Two lamps and a camera look ahead from an underwater robot, and each needs a holder that lets the crew aim it. The housings are alike: 60 mm in diameter, 0.3 kg, with flat trunnions 64 mm apart that have M6 threads. Each holder stands on a level steel seat at least 40 mm wide with a single M8 thread in its middle. It should turn on that thread and let the housing tilt. It works in fresh water with silt and gets knocked now and then; 180 a year.

A U of 3 mm sheet gives both movements with plain holes: 9 mm in the foot to turn about the M8 bolt, and 6.6 mm in each arm to tilt about the trunnions. The load is only 0.3 kg, so the thickness is there for knocks.

The arms stand 64 mm apart inside, so the trunnion screws clamp the housing without bending them. The tilt axis is 44 mm above the seat. A 60 mm housing then hangs 14 mm above the seat, and a bolt head that reaches 8.3 mm leaves nearly 6 mm free below a level lamp.

The strip is 32 mm wide, which fits the seat. The arms end 14 mm above the axis, with 12 mm corner radii that don't catch weed or hands. S235 is laser cut flat with all three holes, bent twice and painted.

The part in CadQuery (millimetres):

```python
"""Front stirrup."""

import cadquery as cq

SHEET = 3
CLEAR = {3: 3.2, 4: 4.5, 5: 5.5, 6: 6.6, 8: 9, 10: 11}
FRONT_LAMP = (60, 64, 44)


def stirrup_fold(lamp):
    """The bent sheet, a U open at the top, with square ends."""
    _, gap, high = lamp
    outside = (
        cq.Workplane("XY")
        .box(32, gap + 2 * SHEET, high + 14, centered=(True, True, False))
        .edges("|X and <Z")
        .fillet(2 * SHEET)
    )
    inside = (
        cq.Workplane("XY", origin=(0, 0, SHEET))
        .box(32, gap, high + 14, centered=(True, True, False))
        .edges("|X and <Z")
        .fillet(SHEET)
    )
    return outside.cut(inside)


lamp = FRONT_LAMP

_, gap, high = lamp
bracket = (
    stirrup_fold(lamp)
    .edges("|Y and >Z")
    .fillet(12)
    .faces(">Y")
    .workplane(origin=(0, 0, high))
    .hole(CLEAR[6])
    .faces("<Z")
    .workplane(origin=(0, 0, 0))
    .hole(CLEAR[8])
)

result = bracket
```
